A small cast-aluminium junction box hangs beside a painting robot's column, open at the bottom. An air line leaves it there, and we need the lid.

Take the middle of the box's open rim as datum, with y pointing away from the column. The rim is 138 x 120 mm outside, with corners of radius 10. Four M5 threads, 12 mm deep, sit at (±59, ±50). A hose elbow with a G3/8 stud, 9 mm long, has to be held at (0, 18). Its hose leaves 14 mm below the lid, 66 mm to the side, and can be snagged with 200 N.

The air runs in its own tube inside, so the box itself holds no pressure. Paint mist settles on the outside and is wiped off with solvent. Make it for 150 robots a year.

The elbow decides this lid. A snag of 200 N at 66 mm puts 13 N m on its stud, and the lid alone has to hold the thread. G3/8 has a pitch of 1.337 mm, so 6.35 mm plate gives 4.7 turns. A thin sheet would need a welded nut or a boss.

The plate is S235, laser-cut, tapped and painted. Nothing is bent or welded, and steel holds a pipe thread well when the elbow is changed.

Its outline repeats the rim, 138 x 120 mm with corners of radius 10, so no ledge collects paint. Four 5.5 mm holes pass the M5 screws. With 16 mm screws, 9.6 mm reach into the aluminium, nearly twice their diameter.

The model, in build123d:

```python
"""Box lid, drawn upside down: z = 0 lies on the box's rim, and z points down, out of the box."""

from typing import NamedTuple
from build123d import *

PLATE = 6.35
G14, G38, G12, G34 = 13.157, 16.662, 20.955, 26.441  # pipe threads to ISO 228
PITCH = {3: 0.5, 4: 0.7, 5: 0.8, 6: 1, 8: 1.25, 10: 1.5, 12: 1.75, 16: 2, G14: 1.337, G38: 1.337, G12: 1.814, G34: 1.814}
CLEARANCE = {3: 3.4, 4: 4.5, 5: 5.5, 6: 6.6, 8: 9, 10: 11, 12: 13.5}
COUNTERBORE = {3: 6, 4: 7.5, 5: 9.5, 6: 11, 8: 15, 10: 18, 12: 20}
BOX = (138, 120, 142)


class Holes(NamedTuple):
    """A pattern of holes that go into a face, against its normal."""
    face: Plane
    spots: list
    d: float
    depth: float
    kind: str = "drill"  # drill, ream or tap
    through: bool = True
    sink: tuple = ()  # counterbore: diameter, depth


def tapped(face, spots, size, depth, through=False):
    return Holes(face, spots, size, depth, "tap", through)


def bolted(face, spots, size, depth, sink=0):
    return Holes(face, spots, CLEARANCE[size], depth, sink=(COUNTERBORE[size], sink) if sink else ())


def above(z):
    return Plane.XY.offset(z)


def below(z):
    """An underside. Its y runs against the piece's."""
    return Plane((0, 0, z), x_dir=(1, 0, 0), z_dir=(0, 0, -1))


def corners(width, height, centre=(0, 0)):
    return [(centre[0] + i * width / 2, centre[1] + j * height / 2) for i, j in ((1, 1), (-1, 1), (-1, -1), (1, -1))]


def pilot_drill(holes):
    """Diameter and full depth of the drill that opens these holes."""
    if holes.kind == "tap":
        core = holes.d - PITCH[holes.d]
        return round(core + 0.001, 1) if core < 13 else round(core * 2) / 2, holes.depth + 3 * PITCH[holes.d]
    return (round(holes.d - (0.2 if holes.d < 13 else 0.5), 1), holes.depth + 1) if holes.kind == "ream" else (holes.d, holes.depth)


def steps(start, *runs):
    """A stepped outline that begins at z = start; each run is a diameter and the z at which it ends."""
    ends = [start, *(z for _, z in runs)]
    return [(d, z) for (d, _), pair in zip(runs, zip(ends, ends[1:])) for z in pair]


def drill(*patterns):
    """Cuts hole patterns into the part that is being built."""
    for holes in patterns:
        d, depth = pilot_drill(holes)
        outline = steps(-holes.depth, *([(holes.d, -holes.sink[1]), (holes.sink[0], 0)] if holes.sink else [(holes.d, 0)]))
        if not holes.through:
            outline = [(0, -depth - 0.3 * d), *(steps(-depth, (d, -holes.depth)) if holes.kind != "drill" else []), *outline]
        with BuildPart() as tool:
            with BuildSketch(Plane.XZ):
                Polygon(*([(0, -holes.depth)] if holes.through else []), *((d / 2, z) for d, z in outline), (0, 0), align=None)
            revolve(axis=Axis.Z)
        with Locations(holes.face), Locations(*holes.spots):
            add(tool.part, mode=Mode.SUBTRACT)


def oblong(width, height, radius, centre=(0, 0)):
    with BuildSketch() as outline, Locations(centre):
        RectangleRounded(width, height, radius)
    return outline.sketch


def flat_piece(outline, thickness, *holes, windows=()):
    with BuildPart() as plate:
        with BuildSketch():
            add(outline)
            for window in windows:
                add(window, mode=Mode.SUBTRACT)
        extrude(amount=thickness, dir=(0, 0, 1))
        drill(*holes)
    return plate.part


BOX_LID_THREADS = tapped(below(0), corners(BOX[0] - 20, BOX[1] - 20), 5, 12)
BOX_LID_HOLES = bolted(above(PLATE), BOX_LID_THREADS.spots, 5, PLATE)
BOX_LID_PORT = tapped(above(PLATE), [(0, 18)], G38, PLATE, True)

result = flat_piece(oblong(*BOX[:2], 10), PLATE, BOX_LID_HOLES, BOX_LID_PORT)
```
